- One of two equal jaws that grip a rivet's steel mandrel and pull until it snaps.
- Needed: 60,000 a year, two to a tool.
- Datum: the mouth of the hardened case that holds both jaws; z runs up into it.
- The case has a 5.6 mm mouth, 0.8 mm long, then a cone at 15° to the axis, up to a bore of 10.4 mm.
- Mandrels are 1.5 to 3.0 mm thick. The pair pulls with 3 kN.
- To release, a nose tip 5 mm across enters the mouth and pushes the jaws up. Its end is a cone leaning 30° from square to the axis. In the widest nosepiece, bored 3.2 mm, the cone's apex would lie at z = 5.65. The jaws must then open to at least 3.2 mm.
- A sprung pusher with a 30° point presses on them from above.

Each jaw pulls with 1.5 kN while the cone presses it inward with about 4 kN, allowing for greased friction. The mandrel would slip unless its surface held nearly 0.4 of that press, so the jaw needs teeth. They are saw teeth, 0.3 mm high at 0.8 mm pitch, with the steep flank toward the pull.

The teeth lie in a groove of 1.5 mm radius, which fits the thickest mandrel. It is only 0.4 mm deep at their tips, so thin mandrels are gripped before the two jaws meet.

The back is half a 15° cone that runs into a 3.9 mm radius. Pushed up by the widest nosepiece, each jaw moves out 1.25 mm. That opens 3.3 mm between the teeth and brings the backs to 5.15 mm, just inside the bore. Both ends slope at 30° to match tip and pusher, which spread the jaws evenly.

Metal injection moulding forms the teeth directly. The steel is 16MnCr5, case hardened, with the back ground.

The model, in OpenSCAD:

```openscad
// Jaw. Half a cone with a toothed groove, at its finished size; a stock above 0 thickens its back for grinding.

$fn = 96;

MOUTH_D = 5.6;
MOUTH_LAND = 0.8;
CONE = 15;
JAW_FRONT_R = 2.3;
JAW_R = 3.9;
JAW_L = 11.5;
SPREAD_ANGLE = 30;
TOOTH_R = 1.5;
TOOTH_H = 0.3;
TOOTH_PITCH = 0.8;
GROOVE_DEPTH = 0.4;
TAPER = tan(CONE);
SPREAD = tan(SPREAD_ANGLE);
JAW_FRONT = MOUTH_LAND + (JAW_FRONT_R - MOUTH_D / 2) / TAPER;
JAW_CONE_TOP = MOUTH_LAND + (JAW_R - MOUTH_D / 2) / TAPER;
JAW_REAR_VEE = JAW_FRONT + JAW_L - JAW_R * SPREAD;

stock = 0;
rear = JAW_FRONT + JAW_L;

// A side outline, drawn through the whole width.
module across(corners, half = 20) {
    rotate([90, 0, 0])
        linear_extrude(height = 2 * half, center = true)
            polygon(corners);
}

// The jaw's flat, and the two ramps by which nosepiece and pusher spread it.
module jaw_side(reach = JAW_R + stock + 1) {
    front = JAW_FRONT + JAW_FRONT_R * SPREAD;
    across([
        [0, front],
        [reach, front - reach * SPREAD],
        [reach, JAW_REAR_VEE + reach * SPREAD],
        [0, JAW_REAR_VEE]
    ]);
}

// Saw teeth that bite the mandrel, their steep flanks toward the pull.
module jaw_groove() {
    teeth = [
        for (k = [0:14], tip = [[TOOTH_H, 0], [0, 0.8]])
            [TOOTH_R + tip[0], JAW_FRONT + (k + tip[1]) * TOOTH_PITCH]
    ];
    translate([GROOVE_DEPTH - TOOTH_R, 0, 0])
        rotate_extrude()
            polygon(concat(
                [[0, JAW_FRONT]],
                teeth,
                [[0, teeth[len(teeth) - 1][1]]]
            ));
}

difference() {
    intersection() {
        rotate_extrude()
            polygon([
                [0, JAW_FRONT],
                [JAW_FRONT_R + stock, JAW_FRONT],
                [JAW_R + stock, JAW_CONE_TOP],
                [JAW_R + stock, rear],
                [0, rear]
            ]);
        jaw_side();
    }
    jaw_groove();
}
```
